We need 100,000 field magnets a year, two for each 12 V brushed motor of a garage-door drive. The whole motor may cost 14 euros.

The two sit opposite each other in a steel can of 57.44 mm bore, which returns their flux. Between them turns a core 44 mm across and 36 mm long. Each magnet must send about 0.6 mWb into it, over a running gap of 0.4 to 0.6 mm.

Measure along the can from the indent that stops the magnet's rear end. The core lies from 4 to 40 mm; other parts begin at 53 mm.

Each coil spans 150° and is reversed while it is centred on a magnet. Its sides should then see little flux.

The motor works from -20 to 50 °C. In a cold stall it may draw 45 A, split over two paths through 384 conductors, without weakening the magnets.

Ferrite suits the price; neodymium would be thinner but too dear. The arc is pressed, fired and ground.

**Section.** The 28.67 mm outer radius leaves 0.05 mm for glue. The inner radius of 22.5 mm gives a 0.5 mm gap.

**Arc.** At an estimated 0.35 T in the gap, 130° gives 0.35 x 2.27 x 22 x 36 mm² = 0.63 mWb. The arc ends 65° from its middle, 10° short of the sides of the coil being reversed.

**Length.** At 44 mm it passes the core by 4 mm at each end, which feeds some extra flux into it.

**Grade.** In a cold stall the armature opposes a magnet's tip with 384 x 130/360 x 22.5 / 2 = 1,560 A. Over 6.7 mm of magnet and gap that is 233 kA/m. Driving its own flux over the gap costs the magnet, at 0.4 T remanence, another 0.4 / (4π x 10⁻⁷) x 0.5 / 6.7 = 24 kA/m. The tip so sees about 257 kA/m, too much for plain Y30. Y30H-2 has a coercivity of 310 kA/m at room temperature but, at about 0.3% less per kelvin, only some 270 kA/m at -20 °C. Ferrite starts to weaken for good at about nine tenths of its coercivity, here 243 kA/m, so Y30H-2 misses the need: a cold stall would weaken the tips. The grade must change to Y28H-2, of the same shape. Its 380 kA/m falls to some 334 kA/m at -20 °C, and it starts to weaken at about 300 kA/m. Its remanence of about 0.37 T lowers the 0.63 mWb above to 0.63 x 0.37 / 0.4 = 0.58 mWb, still about what is asked. The margin in a cold stall is to be tested.

The long edges have 0.8 mm chamfers, because ferrite chips.

The part in build123d (millimetres):

```python
"""Magnet. Magnetised in the can: one faces the core with its north pole, the other with its south."""

from build123d import *

CAN_R = 31
CAN_T = 2.28
BORE_R = CAN_R - CAN_T
MAGNET_L = 44
MAGNET_ARC = 130
AIR_GAP = 0.5
GLUE = 0.05
CORE_R = 22
stock = 0.0

with BuildPart() as p:
    with BuildSketch(Plane.XZ.rotated((0, 0, -MAGNET_ARC / 2))):
        inner, outer = CORE_R + AIR_GAP - stock, BORE_R - GLUE + stock
        Polygon((inner, 0), (outer, 0), (outer, MAGNET_L), (inner, MAGNET_L), align=None)
    revolve(axis=Axis.Z, revolution_arc=MAGNET_ARC)
    chamfer(p.edges().filter_by(Axis.Z), 0.8)

result = p.part
```
